- Closes the sensor pocket in a robot's left arm and holds an ultrasonic module in it.
- Datum: x along the arm from its hinge axis, z above the court, depth from the arm's flat inner face.
- Module: two cans, 16 mm in diameter, at x 27 and 53, z 84, standing 4 mm proud of the face. Their sound must get out.
- A 3 mm lead runs along x in a slot 4 mm high and 12.5 mm deep at z 84, its axis 11 mm deep, open at x 0–20; pulls on it mustn't reach the module's plug.
- Holes for 2.2 mm screws: (14, 92) and (64, 54).
- The arm's face ends at x 71 and z 97, with a bevel from (71, 84) to (64, 97). Below z 60 it ends at x 68.7, behind a bumper ring 85 mm in diameter that turns about an upright axis at x 112, 8 mm deep. A ledge sticks out below z 48. The hinge's round nose needs x below 8.
- Balls and netting brush past. 120 a year.

This cover also has to hold the module and clamp its lead, so it needs pockets and a finger on the back. Sintered PA12 gives those without a tool.

It is 5.5 mm thick. Each can sits in a recess of 16.4 mm, 4.5 mm deep, behind a 14 mm opening. The remaining rim is 1 mm thick and overlaps the can by 1 mm all round, which keeps the module in while its face stays open. The recess is 0.5 mm deeper than the can stands out. Only 0.1 mm would be too little: cover and arm are both sintered and can each be 0.2 mm out, so the screws might press the cover on to the cans by 0.3 mm. With 0.5 mm they never do, and the module has 0.1 to 0.9 mm of play.

A finger 5 mm long and 3.4 mm high reaches 10.2 mm into the lead's slot. The lead's near side is at 9.5 mm, so it is pinched by 0.7 mm, and by 0.3 mm at the least. With a reach of 9.8 mm, the same 0.4 mm between the two parts could leave it 0.1 mm loose, and a pull would then reach the plug. At the most it is pinched by 1.1 mm, to 1.9 mm. The slot is 4 mm high, which gives 7.6 mm² for the lead's 7.1 mm², so it has room to flatten.

The outline follows the arm's bevel and stays 0.3 mm above the ledge. Below z 60 it steps back to x 68, 2 mm clear of the bumper ring. The outer edges have 0.8 mm chamfers and the screw heads are sunk 1.2 mm, so netting has less to catch on.

The model, in build123d:

```python
"""Left sonar cover. y = 0 is at the hinge axis; the arm's inner face lies at y = -8, and depth counts from there toward +y."""

from functools import cache
from build123d import *

ADD = Mode.ADD
CUT = Mode.SUBTRACT
Y = Vector(0, 1, 0)
SIDES = (1, -1)  # toward the arm's tip, toward its hinge
CLEAR = {2.2: 2.4, 2.5: 2.7, 2.9: 3.2, 3: 3.4, 4: 4.5, 5: 5.5, 6: 6.6}  # clearance holes
CAN_D = 16
CAN_L = 12
CAN_PITCH = 26
SONAR_SOCKET = (19.5, 3)  # a JST SH socket opens toward each short edge: its mouth from the middle, its axis behind the board's face
PLAY = 0.3
SPREAD = 0.4  # cover and arm are sintered, and each can be 0.2 out
ARM_LEAD = 3
ARM_Z = (20, 97)
ARM_IN = -8
ARM_FRONT = 71
FOOT_TOP = 48
EYES_AT, EYE_D, COVER_T, COVER_SCREWS = (40, 84), 14, 5.5, ((14, 92), (64, 54))
LEAD_Z = EYES_AT[1]
DISC_Z = (60, 66)


def flank(y):
    """A plane whose sketch is drawn in x and z, at this y; it extrudes toward -y."""
    return Plane.XZ.offset(-y)


def outline(points, plane=Plane.XY):
    """A sketch through (u, v) or (u, v, corner radius)."""
    with BuildSketch(plane) as sketch:
        Polygon(*[p[:2] for p in points], align=None)
        for u, v, r in (p for p in points if len(p) == 3):
            fillet(sketch.vertices().sort_by_distance((u, v, 0))[0], r)
    return sketch.sketch


def prism(points, plane, depth, mode=ADD):
    extrude(outline(points, plane), amount=depth, dir=plane.z_dir, mode=mode)


def block(xs, ys, zs, mode=ADD, at=Plane.XY):
    prism([(xs[0], ys[0]), (xs[1], ys[0]), (xs[1], ys[1]), (xs[0], ys[1])], at.offset(zs[0]), zs[1] - zs[0], mode)


def rod(start, way, d, length, mode=ADD):
    with Locations(Plane(start, z_dir=way)):
        Cylinder(d / 2, length, align=(Align.CENTER, Align.CENTER, Align.MIN), mode=mode)


def hole(start, way, d, depth):
    rod(start, way, d, depth, CUT)


ARM_SHOULDER = [(ARM_FRONT, 84), (64, ARM_Z[1])]  # the bevel at the top front, in x and z
SONAR_Y = ARM_IN - COVER_T + 1.5 + CAN_L  # the face of its board
LEAD_Y = SONAR_Y + SONAR_SOCKET[1]


@cache
def sonar_cover():
    with BuildPart() as cover:
        prism([(10, FOOT_TOP + 0.3), (ARM_FRONT - 3, FOOT_TOP + 0.3), (ARM_FRONT - 3, DISC_Z[0]), (ARM_FRONT, DISC_Z[0] + 4), *ARM_SHOULDER, (10, ARM_Z[1])], flank(ARM_IN), COVER_T)
        chamfer(cover.faces().sort_by(Axis.Y)[0].edges(), 0.8)
        block((11, 16), (ARM_IN, LEAD_Y - ARM_LEAD / 2 + 0.3 + SPREAD), (LEAD_Z - 2 + PLAY, LEAD_Z + 2 - PLAY))  # grips the lead in the arm's slot
        for k in SIDES:
            eye = (EYES_AT[0] + k * CAN_PITCH / 2, ARM_IN, EYES_AT[1])
            hole(eye, -Y, CAN_D + 0.4, CAN_L - SONAR_Y + ARM_IN + 0.1 + SPREAD)  # never presses on the can
            hole(eye, -Y, EYE_D, COVER_T)
        for x, z in COVER_SCREWS:
            hole((x, ARM_IN, z), -Y, CLEAR[2.2], COVER_T)
            hole((x, ARM_IN - COVER_T, z), Y, 4.6, 1.2)
    return cover.part


result = sonar_cover()
```
